- Carries the eight fingers of one jaw in a sack gripper and joins them to two swinging arms. Each kilogram comes off the payload.
- Datum: middle of the top face, Y along the jaw.
- Arms: 15 mm thick, standing on the top face at Y = ±234. Each has two M8 threads, 20 mm apart across the bar, and a 5 mm dowel between them. Only the arm at −234 is driven and held; the other swings freely on its pivot.
- Fingers: 14 mm square, hanging on one side face at 80 mm pitch, ±280 mm at the ends. Each has two M6 screws, 8 and 22 mm below the top.
- Each finger carries up to 140 N, acting 190 mm out from its own middle.
- Room: 60 × 60 mm in section and 650 mm long. 800 a year.

Everything meets the bar on flat faces, so square bar needs no shaping: 40 × 40 mm 6061-T6, sawn to 590 mm, drilled and tapped.

Torsion matters most. Only one arm is held, so the seven fingers on its free side twist the bar with up to 7 × 140 N × 0.217 m = 213 N·m. In a 40 mm square that is about 16 MPa, and the bar turns by less than 1° between the arms.

The depth also helps the finger screws. A loaded finger bears on the bar's lower edge, 32 mm below its upper screw, which then pulls only about 655 N. The threads are 18 mm deep to suit aluminium.

The arms' screws pass right through from below in 9 mm holes. Two blind dowel holes set the arms' places, so a changed bar needs no adjustment.

The part in CadQuery (millimetres):

```python
"""Finger bar."""

import math
import cadquery as cq

PITCH = {3: 0.5, 4: 0.7, 5: 0.8, 6: 1, 8: 1.25, 10: 1.5, 12: 1.75, 14: 1.5, 16: 2, 20: 2.5, 24: 3}  # M14 is a fine thread
CLEAR = {3: 3.4, 4: 4.5, 5: 5.5, 6: 6.6, 8: 9, 10: 11, 12: 13.5, 16: 17.5, 20: 22, 24: 26}
JAW_Y = 234
JAW_DOWEL = (5, 20)
BAR = 40
BAR_L = 590
BAR_SCREWS = (-10, 10)
FINGERS = 8
FINGER_PITCH = 80
FINGER_HOLES = (8, 22)
FINGER_YS = [(k - (FINGERS - 1) / 2) * FINGER_PITCH for k in range(FINGERS)]


def tap(m, depth):
    """A blind thread, with the tap drill three pitches deeper."""
    core, floor = (m - PITCH[m]) / 2, depth + 3 * PITCH[m]
    tip = core * math.tan(math.radians(20))
    return (
        cq.Workplane("XZ")
        .polyline([(0, 0), (m / 2, 0), (m / 2, depth), (core, depth), (core, floor), (0, floor + tip)])
        .close()
        .revolve(360, (0, 0), (0, 1))
        .val()
    )


def make_finger_bar():
    bar = (
        cq.Workplane("XY")
        .box(BAR, BAR_L, BAR, centered=(True, True, False))
        .translate((0, 0, -BAR))
        .pushPoints([(x, s * JAW_Y) for x in BAR_SCREWS for s in (-1, 1)])
        .hole(CLEAR[8], BAR)
        .pushPoints([(0, s * JAW_Y) for s in (-1, 1)])
        .hole(JAW_DOWEL[0], JAW_DOWEL[1] / 2 + 1)
    )
    thread = tap(6, 18)
    threads = (
        cq.Workplane("YZ", origin=(-BAR / 2, 0, 0))
        .pushPoints([(y, -z) for y in FINGER_YS for z in FINGER_HOLES])
        .eachpoint(lambda loc: thread.moved(loc), useLocalCoordinates=True)
    )
    return bar.cut(cq.Workplane(obj=cq.Compound.makeCompound(threads.vals())))


result = make_finger_bar()
```
